Four of these stand round the foot of a vertical post and centre its ball bearing on a steel deck. The bearing's outer ring is 76.2 mm across and 17.46 mm wide. Its underside lies 25.5 mm above the deck, on four 9 mm pins whose centres are 37.5 mm from the post's axis, one in front of each of your pieces.

The fitter must be able to shift the ring by a few tenths of a millimetre to set the post plumb, then lock it there. At worst the ring pushes one piece straight outward with 900 N. The deck is 6.35 mm structural steel and can be cut to suit. Motor covers pass 66 mm from the post's axis. It is used indoors and dry. We need four a year.

The ring needs an adjustable stop on each of four sides, stiff against 900 N. An angle of bent sheet does that with little material: S235, 3.04 mm thick, laser-cut and bent to a 3 mm inner radius. Its legs are 29.5 mm long and it is 44 mm high, 1 mm above the ring's top.

An M5 thread runs through the heel, pointing at the post, so a socket screw does the adjusting. It sits 28.5 mm up, low on the ring, to keep the lever short: 900 N × 28.5 mm = 25.7 N m. On a section modulus of roughly 470 mm³ that is about 55 MPa. The heel gives the screw fewer than four threads, so it is set lightly and locked.

Two tabs, 8 mm wide and 4 mm deep, locate the corner in slots of the deck for welding, and end short of its underside.

CAD program (CadQuery, mm):

```python
"""Seat corner. The origin is where the outer faces of its legs would meet, on the deck's top; the post's axis is at x = y = SEAT / 2."""

import cadquery as cq

SEAT, SEAT_HEIGHT, SEAT_GAP, SEAT_T, SEAT_BEND_R = 83, 44, 24, 3.04, 3
SEAT_LEG = (SEAT - SEAT_GAP) / 2
SEAT_SCREW_Z = 28.5
SEAT_TAB = 8
SEAT_TAB_AT = 21
TAB_DEPTH = 4

corner = (
    cq.Workplane("XY")
    .polyline([(0, 0), (SEAT_LEG, 0), (SEAT_LEG, SEAT_T), (SEAT_T, SEAT_T), (SEAT_T, SEAT_LEG), (0, SEAT_LEG)])
    .close()
    .extrude(SEAT_HEIGHT)
    .edges(cq.selectors.NearestToPointSelector((SEAT_T, SEAT_T, SEAT_HEIGHT / 2)))
    .fillet(SEAT_BEND_R)
    .edges(cq.selectors.NearestToPointSelector((0, 0, SEAT_HEIGHT / 2)))
    .fillet(SEAT_BEND_R + SEAT_T)
)

tabs = (
    cq.Workplane("XY")
    .moveTo(SEAT_TAB_AT, SEAT_T / 2)
    .rect(SEAT_TAB, SEAT_T)
    .moveTo(SEAT_T / 2, SEAT_TAB_AT)
    .rect(SEAT_T, SEAT_TAB)
    .extrude(-TAB_DEPTH)
)

screw_hole = (
    cq.Workplane(cq.Plane(origin=(0, 0, SEAT_SCREW_Z), xDir=(1, -1, 0), normal=(1, 1, 0)))
    .circle(5 / 2)  # M5
    .extrude(SEAT_LEG)
)

result = corner.union(tabs).cut(screw_hole)
```
